Dust must not enter a robot's elbow between its cast housing and a moulded cover. Both rims are flat ellipses, 100 mm across outside; the housing's is 143 mm long and the cover's 140 mm. The housing's is 4.5 mm wide at the short axis and the cover's 2.3 mm. Four feet on the cover, 6 mm across, hold the rims 1.6 mm apart. They stand at ±41 mm on the long axis and ±32.5 mm on the short one, on lugs 9.6 mm wide that run out to the housing's rim. The cover has only four M3 screws and a thin plastic wall, so the seal must close with little force. Plan for 500 a year and for repeated opening.

Little force and a moulded rim that is never quite flat call for a soft seal. Closed-cell foam follows the rim and lets no dust through. Solid rubber would push the cover up between its four screws.

The sheet is 2.5 mm thick. In the 1.6 mm gap it is squeezed by 0.9 mm, about a third, which leaves room for a wavy rim.

The outside is an ellipse of 98.8 × 139.7 mm, 0.6 mm inside the rims at the short axis, so that no foam shows. The band is 4.4 mm wide there. It covers nearly the whole housing rim, so the narrower cover rim still lands on foam if the gasket lies slightly off. At the ends of the long axis the foam is level with the cover's rim and 1.6 mm inside the housing's; with the 0.2 mm play of its holes it can stand out 0.15 mm past the cover there, which does not harm the seal.

At the lugs the band widens to their full shape. Holes of 6.4 mm let the 6 mm feet through to the metal, and also place the gasket during fitting. A steel-rule die cuts outline and holes in one stroke.

The part in OpenSCAD (millimetres):

```openscad
// Elbow gasket.

$fn = 96;
ELLIPSE_FN = 360;

BARREL = 100;  // outside of its housing
WALL = 4.5;
ELBOW_LUGS = [for (x = [41, -41], y = [32.5, -32.5]) [x, y]];
LUG_WIDTH = 9.6;
GASKET = 2.5;
GASKET_HOLE = 6.4;


module lugs(width) {
    for (p = ELBOW_LUGS)
        hull() {
            translate(p) circle(d = width);
            translate([p.x + 6 * sign(p.x), p.y + 9 * sign(p.y)]) circle(d = width);
        }
}


module ellipse(r) {
    scale([sqrt(2), 1]) circle(r, $fn = ELLIPSE_FN);
}


module gasket_outline() {
    outside = BARREL / 2 - 0.6;
    inside = BARREL / 2 - WALL - 0.5;
    difference() {
        ellipse(outside);
        difference() {
            ellipse(inside);
            lugs(LUG_WIDTH);
        }
        for (p = ELBOW_LUGS)
            translate(p) circle(d = GASKET_HOLE);
    }
}


module elbow_gasket() {
    linear_extrude(GASKET, center = true) gasket_outline();
}


elbow_gasket();
```
